Two blades are needed this year for a model helicopter's front rotor, which turns clockwise seen from above at 850 rpm. The pair lifts 25 N in hover, for as long as the battery lasts, so low drag matters most.

Datum: the blade bolt, 59 mm from the mast. The tip is at 700 mm from the mast. The holder's jaws are 4.5 mm apart and reach 15 mm inboard and 7 mm outboard of the bolt.

A carbon strip, 640 x 8 x 2.5 mm, takes the pull of 216 N. It lies along the blade on the bolt's line, starts 11.5 mm inboard, and its lower face is 2.2 mm below the jaws' mid-plane. The bolt passes through a brass bush, 4 mm outside. Strip and body together should weigh about 70 g, since the pull was worked out for that.

For two pieces a mould is not worth making, so I rout the body from phenolic laminate: one face first, then the other on a bed of wax.

The section is an E201, 12% thick, with a constant chord of 31.4 mm and no twist. At 850 rpm two such blades lift 25 N at a mean lift coefficient of about 0.72. A wider chord would add drag without need.

The strip goes into a slot 8.1 mm wide, cut from below, and comes about flush with the lower face. At its middle some 1.3 mm of laminate stays above it. The slot is open at the root; its outer end has round corners for the cutter and runs past the strip.

The root is a flat pad, 15 mm wide and 4.4 mm thick, with a 0.5 mm lead-in, so it slides between the jaws before the bolt closes them. A 4.1 mm hole takes the bush with adhesive. From the pad the plan widens to full chord within 25 mm. The nose faces the clockwise way.

CAD program (FreeCAD, mm):

```python
"""Front blade."""

import FreeCAD as App
import Part
from FreeCAD import Vector

ROTOR_R = 700
BOND = 0.1  # goes onto the bush's hole and the strip's slot, as room for adhesive
FLAP_R = 12
HOLDER_GAP = 4.5
BOLT_AT = 47
BOLT_HOLE = 3.1
CHORD, LEADING = 31.4, 10.5
BLADE_L = ROTOR_R - FLAP_R - BOLT_AT
PAD_W, PAD_IN, PAD_OUT, ROOT_TAPER = 15, 12, 9, 25
PAD_T, PAD_LEAD = HOLDER_GAP - 0.1, 0.5  # it slides into the holder, whose jaws the bolt then closes
SPAR, SPAR_END_R = (640, 8, 2.5), 3.1  # carbon strip, let in from below; the bolt goes through it
SPAR_AT = (PAD_LEAD - PAD_IN, -PAD_T / 2)  # its inner end and its lower face
ROOT_BUSH = (4, BOLT_HOLE, 4.2)
SECTION_MID = 3.9  # per cent of the chord, from the chord line up to the pitch axis
E201 = [(0, 0, 0), (1.25, 1.8, -1.3), (5, 3.9, -2.3), (10, 5.6, -2.8), (20, 7.8, -3.1), (30, 8.8, -3.1), (40, 8.9, -2.8),
        (50, 8.1, -2.3), (60, 6.8, -1.7), (70, 5.3, -1.2), (80, 3.8, -0.8), (90, 2.3, -0.6), (100, 0.9, -0.6)]  # per cent: along, above, below


def blade_section():
    """The upper and the lower curve, as (y, z) from the nose to the tail."""
    return [[(LEADING - row[0] * CHORD / 100, (row[k] - SECTION_MID) * CHORD / 100) for row in E201] for k in (1, 2)]


def blade_plan():
    """Corners of the blade seen from above."""
    nose, tail, pad = LEADING, LEADING - CHORD, PAD_W / 2
    return [(-PAD_IN, pad), (PAD_OUT, pad), (PAD_OUT + 5, nose), (BLADE_L, nose), (BLADE_L, tail), (PAD_OUT + ROOT_TAPER, tail), (PAD_OUT, -pad), (-PAD_IN, -pad)]


def spar_slot():
    length, width = SPAR[0] + 2 * (SPAR_END_R + PAD_LEAD), SPAR[1] + BOND
    x = SPAR_AT[0] + SPAR[0] / 2 - length / 2
    top = SPAR_AT[1] + SPAR[2]
    slot = Part.makeBox(length, width, HOLDER_GAP, Vector(x, -width / 2, top - HOLDER_GAP))
    # only the outer end is rounded, the inner one runs out of the pad
    corners = [e for e in slot.Edges
               if e.CenterOfMass.x > x + length - 0.01 and abs(e.CenterOfMass.y) > width / 2 - 0.01]
    return slot.makeFillet(SPAR_END_R, corners)


def blade():
    # at rest its tip sags 12 mm under the blade's own weight, and still passes the machine's frame by 20; it is drawn straight, as it flies
    upper, lower = blade_section()
    points = [Vector(PAD_OUT, y, z) for y, z in [*upper[::-1], *lower[1:]]]
    curve = Part.BSplineCurve()
    curve.interpolate(points)
    first = curve.FirstParameter
    stations = [curve.length(first, curve.parameter(point)) for point in points[1:-1]]
    middles = [curve.value(curve.parameterAtDistance((a + b) / 2, first)) for a, b in zip(stations, stations[1:])]
    ends = [points[0], *middles, points[-1]]
    edges = [Part.Arc(start, point, end).toShape() for start, point, end in zip(ends, points[1:], ends[1:])]
    edges.append(Part.LineSegment(points[-1], points[0]).toShape())
    piece = Part.Face(Part.Wire(edges)).extrude(Vector(BLADE_L - PAD_OUT, 0, 0))

    nose, tail = blade_plan()[1:3], blade_plan()[5:7]
    for a, b in (nose, tail[::-1]):
        near, far = ((a[0] + f * (b[0] - a[0]), a[1] + f * (b[1] - a[1])) for f in (-0.2, 1.2))
        corners = [Vector(x, y, -HOLDER_GAP) for x, y in (near, far, (near[0], far[1]), near)]
        piece = piece.cut(Part.Face(Part.makePolygon(corners)).extrude(Vector(0, 0, 2 * HOLDER_GAP)))

    pad = Part.makeBox(PAD_IN + PAD_OUT, PAD_W, PAD_T, Vector(-PAD_IN, -PAD_W / 2, -PAD_T / 2))
    lead = [e for e in pad.Edges
            if e.CenterOfMass.x < -PAD_IN + 0.01 and abs(e.CenterOfMass.y) < 0.01]
    pad = pad.makeChamfer(PAD_LEAD, lead)
    piece = piece.fuse(pad).removeSplitter()

    piece = piece.cut(Part.makeCylinder((ROOT_BUSH[0] + BOND) / 2, 2 * HOLDER_GAP, Vector(0, 0, -HOLDER_GAP)))
    return piece.cut(spar_slot()).removeSplitter()


result = blade().mirror(Vector(0, 0, 0), Vector(0, 1, 0))
Part.show(result)
```
